Design the link that pulls a jar's lid shut. One end pivots in the latch lever, in two 2.8 mm holes in line, through cheeks whose outer faces are 21 mm apart and inner faces 19 mm. The other end hooks over a tongue on the lid, 18.4 mm wide, made of two bars 16 mm apart between centres.

With the latch shut, the tongue's seat is set out 32.9 mm from the holes; play and the give of the supports take up about 1.2 mm of that under load. The pull is 60 N, and up to 80 N on some jars. The lever's thumb pad, 24 mm wide, has to pass through the link as it swings.

It is fitted after the lever is finished, so the cheeks cannot be bent for it, and it must not come out in use. Kitchen damp and dishwashing; 200,000 a year.

A rectangular loop of wire with inturned ends does this in one piece. I bend it to its finished shape from 2.4 mm half-hard 304 on a wire bender, so the tips turn in the holes with 0.4 mm of play.

Its legs are 28 mm apart between centres, which leaves 0.8 mm either side of the thumb pad. From tips to bar it measures 31.7 mm: the 32.9 mm less what the supports give.

The tips reach 3.7 mm past the cheeks' inner faces, so they stay in. To fit the loop, one tip is pushed right in and the legs are sprung 3.6 mm apart to let the other over its cheek. That takes about 23 N and gives 23 × 31.7 / 1.36 mm³ = 535 MPa, from which half-hard wire comes back. Corners of 3.2 mm radius leave the tips straight through the cheeks.

In use the bar is bent less: 40 × 6 / 1.36 = 176 MPa at 80 N.

CAD program (FreeCAD, mm):

```python
"""Catch loop."""

import math

import FreeCAD as App
import Part
from FreeCAD import Vector

WIRE = 2.4
LOOP_X, LOOP_TIP_X, LOOP_R = 14, 5.8, 3.2  # its legs spring 3.6 apart to let the second tip into the lever, and come right back
LOOP_L = 31.7  # 1.2 short of the tongue's seat: the pivots' play and the give of the supports


def catch_loop_path():
    x, r = LOOP_X, LOOP_R
    k = r * (1 - math.sqrt(0.5))  # from the sharp corner to the middle of its arc, along x and z

    def line(a, b):
        return Part.LineSegment(Vector(a[0], 0, a[1]), Vector(b[0], 0, b[1])).toShape()

    def arc(a, m, b):
        return Part.Arc(Vector(a[0], 0, a[1]), Vector(m[0], 0, m[1]), Vector(b[0], 0, b[1])).toShape()

    return Part.Wire([
        line((LOOP_TIP_X, 0), (x - r, 0)),
        arc((x - r, 0), (x - k, -k), (x, -r)),
        line((x, -r), (x, -LOOP_L + r)),
        arc((x, -LOOP_L + r), (x - k, -LOOP_L + k), (x - r, -LOOP_L)),
        line((x - r, -LOOP_L), (-x + r, -LOOP_L)),
        arc((-x + r, -LOOP_L), (-x + k, -LOOP_L + k), (-x, -LOOP_L + r)),
        line((-x, -LOOP_L + r), (-x, -r)),
        arc((-x, -r), (-x + k, -k), (-x + r, 0)),
        line((-x + r, 0), (-LOOP_TIP_X, 0)),
    ])


path = catch_loop_path()
d = WIRE

profile = Part.Wire([Part.makeCircle(d / 2, Vector(LOOP_TIP_X, 0, 0), Vector(1, 0, 0))])
wire = path.makePipeShell([profile], True, False)

result = wire
Part.show(result)
```
